The switch mechanism of a motor breaker sits between two plates; this is the rear one. Coordinates (x right, y up) are in mm from the breaker's middle.

- Housing walls stand 39.4 mm apart. Each has windows 3.06 mm high, and 1.03 mm from back to front, at y = -4 and 11, into which the mechanism must snap. The cover limits y to 21.
- Live strips end at y = -16.7; keep 6 mm away.
- An opening spring, 6.8 mm inside diameter, pushes forward on the rear face at (0, 12.5) with up to 45 N and must stay centred.
- Four pillars with 2 mm tails: (-12.25, 8.25), (0.5, -7), (-17, 18), (17.3, -1.8).
- A 2.5 mm spindle turns at (7, 0).
- A 4 mm post at (12, 7) passes through and moves up by as much as 7.2 mm, tilting 13 degrees. A trip arm, 1.65 x 1.55 mm where it passes the plate, at (17.1, -8.75) moves 1.4 mm up.
- Wire hooks of two springs hold at (-15.5, 13.5) and (-6, -8).
- Pin heads of 5 mm slide on the front face.
- 300,000 a year.

All pivots have to keep their places under a 45 N spring, so I pierce and blank the plate with a die: DC01, 1 mm thick, zinc plated. Every hole is then placed by the tool.

The plate is 39.2 mm wide and has four tabs, 3 mm high, that reach 0.7 mm further out and snap into the housing's windows. The upper pair lies just below the spring's axis and takes slightly more than its whole force, 45 x 16.5 / 15 / 2 = 25 N on each tab. The windows take 1.03 mm from back to front, and ordinary 1 mm sheet can be 0.05 mm over. The strip must therefore be ordered at 1 mm +0/-0.05; with 0.008 mm of zinc on each face the tabs are then 1.016 mm thick at most. The lower edge is at y = -10.6, which leaves 6.1 mm to the live strips.

Three half-sheared pegs, 2 mm in diameter and 0.6 mm high, centre the spring from inside with 0.2 mm of play. They need no extra part. The dents they leave in front are too small for the 5 mm pin heads to drop into.

The post gets a slot of 4.8 x 13.2 mm, for its travel and tilt. The spindle's hole is 2.6 mm, and the spring hooks lean in holes of 1.2 mm.

The part in FreeCAD (millimetres):

```python
"""Rear plate."""

import FreeCAD as App
import Part
from FreeCAD import Vector
from math import cos, radians, sin

SHAFT_ARM = (16.2, 18, -9.6, -7.9)
OPENING_Y = 12.5
SEAT_D = 2
SEAT_H = 0.6
FRAME_T = 1
FRAME_HALF = 19.6
PLAY = 0.1
TAB_Y = (-4, 11)
TAB_W = 3
PIN_D = 2
SPINDLE_D = 2.5
HUB = Vector(7, 0, 0)
POST = Vector(12, 7, 0)
LATCH_PIVOT = Vector(-12.25, 8.25, 0)
PAWL_PIVOT = Vector(0.5, -7, 0)


def polar(r, angle):
    return Vector(r * cos(radians(angle)), r * sin(radians(angle)), 0)


PILLARS = (LATCH_PIVOT, PAWL_PIVOT, Vector(-17, 18, 0), Vector(17.3, -1.8, 0))
SEAT_PEGS = [polar(2.2, angle) + Vector(0, OPENING_Y, 0) for angle in (30, 150, 270)]
# wire, hand, centre, rear hook
LATCH_SPRING = (0.55, -1, LATCH_PIVOT, Vector(-15.5, 13.5, 0))
TRIP_SPRING = (0.4, 1, PAWL_PIVOT, Vector(-6, -8, 0))
HOOK_HOLE = 1.2


def block(x0, x1, y0, y1, z0, z1, r=0):
    """A rectangular pad or pocket, with round corners if r is given."""
    box = Part.makeBox(x1 - x0, y1 - y0, z1 - z0, Vector(x0, y0, z0))
    if r:
        upright = [e for e in box.Edges if e.BoundBox.ZLength > (z1 - z0) / 2]
        box = box.makeFillet(r, upright)
    return box


def disc(d, z0, z1, at):
    """A round boss or hole along Z."""
    return Part.makeCylinder(d / 2, abs(z1 - z0), Vector(at.x, at.y, min(z0, z1)))


def slot(start, length, width, height):
    """A slot along Y; start is the centre of its lower end."""
    x, y0, y1, r = start.x, start.y, start.y + length, width / 2
    wire = Part.Wire([
        Part.Arc(Vector(x - r, y0, 0), Vector(x, y0 - r, 0), Vector(x + r, y0, 0)).toShape(),
        Part.LineSegment(Vector(x + r, y0, 0), Vector(x + r, y1, 0)).toShape(),
        Part.Arc(Vector(x + r, y1, 0), Vector(x, y1 + r, 0), Vector(x - r, y1, 0)).toShape(),
        Part.LineSegment(Vector(x - r, y1, 0), Vector(x - r, y0, 0)).toShape(),
    ])
    return Part.Face(wire).extrude(Vector(0, 0, height))


def hook_hole(spring):
    """The middle of the hole that a torsion spring's rear hook leans in."""
    wire, hand, centre, hook = spring
    along = (hook - centre).normalize()
    side = App.Rotation(Vector(0, 0, 1), -90 * hand).multVec(along)
    return hook + side * ((HOOK_HOLE - wire) / 2)


plate = block(-FRAME_HALF, FRAME_HALF, -10.6, 20.6, 0, FRAME_T, r=1)
tabs = [
    block(-FRAME_HALF - 0.7, FRAME_HALF + 0.7, y - TAB_W / 2, y + TAB_W / 2, 0, FRAME_T)
    for y in TAB_Y
]
plate = plate.multiFuse(tabs).removeSplitter()

holes = [slot(POST, 2 * 4.2, 4.8, FRAME_T)]
holes += [disc(PIN_D + 0.05, 0, FRAME_T, pillar) for pillar in PILLARS]
holes.append(disc(SPINDLE_D + PLAY, 0, FRAME_T, HUB))
holes += [disc(HOOK_HOLE, 0, FRAME_T, hook_hole(spring)) for spring in (LATCH_SPRING, TRIP_SPRING)]
holes.append(block(SHAFT_ARM[0] - 0.4, SHAFT_ARM[1] + 0.4, SHAFT_ARM[2] + 0.05, SHAFT_ARM[3] + 1.8, 0, FRAME_T, r=0.3))
plate = plate.cut(holes)

# half-sheared pegs in the opening spring
plate = plate.multiFuse([disc(SEAT_D, 0, -SEAT_H, peg) for peg in SEAT_PEGS]).removeSplitter()
plate = plate.cut([disc(SEAT_D, FRAME_T, FRAME_T - SEAT_H, peg) for peg in SEAT_PEGS])

result = plate
Part.show(result)
```
